A rocker that engages a servo's gears swings 5° on a short fixed journal at its front end. The journal stands on the rear face of a 2 mm sheet wall, at a 5 mm hole. The rocker's bush has a 6 mm bore, which pressing may close by 0.025 mm, and spans 1.3 to 4.1 mm behind the wall. A rotating hub passes 4.5 mm behind the wall. Gear forces load the journal with about 150 N across. A weak spring must always be able to drop the rocker, so the joint may never bind. The need is 400 a year, in a dry bay with vibration.

Freedom to drop matters more here than a close fit. The journal is 5.86 mm, so over 0.1 mm of play remains after the bush has been pressed. It is 3.2 mm long and covers the whole bush, yet ends 0.3 mm short of the rotating hub.

A collar of 9 × 1 mm stands between wall and journal. It seats the stud square and leaves 0.3 mm to the bush. A 4.94 mm spigot, 1.8 mm long, centres the stud in the wall and leaves 0.2 mm for the screw to clamp. An M3 thread runs right through, so a screw from the front holds it and nothing stands behind. Medium threadlocker keeps the screw from working loose in the vibration.

Turned 303 resists rust at the bare journal. At the spigot's root the load gives 150 × 2.7 = 405 N mm over about 10 mm³, or 40 MPa, before counting the clamped collar.

CAD program (CadQuery, mm):

```python
"""Pivot stud. z = 0 is the journal's free end and z runs forward; the wall's rear face lies at z = 4.2."""

import cadquery as cq

M3 = 3
PLAY = 0.06
EDGE = 0.3
SPIGOT_D = 5
SPIGOT_L = 1.8
STUD_D, STUD_L, STUD_COLLAR = 6, 3.2, (9, 1)
PIVOT_PLAY = 0.14

collar_d, collar_l = STUD_COLLAR

journal = (
    cq.Workplane("XY")
    .circle((STUD_D - PIVOT_PLAY) / 2)
    .extrude(STUD_L)
    .faces("<Z")
    .edges()
    .chamfer(EDGE)
)

collar = (
    cq.Workplane("XY", origin=(0, 0, STUD_L))
    .circle(collar_d / 2)
    .extrude(collar_l)
    .edges("%CIRCLE")
    .chamfer(min(EDGE, collar_l / 4))
)

spigot = (
    cq.Workplane("XY", origin=(0, 0, STUD_L + collar_l))
    .circle((SPIGOT_D - PLAY) / 2)
    .extrude(SPIGOT_L)
    .faces(">Z")
    .edges()
    .chamfer(EDGE)
)

stud = journal.union(collar).union(spigot).faces(">Z").workplane(origin=(0, 0, 0)).hole(M3)

result = stud
```
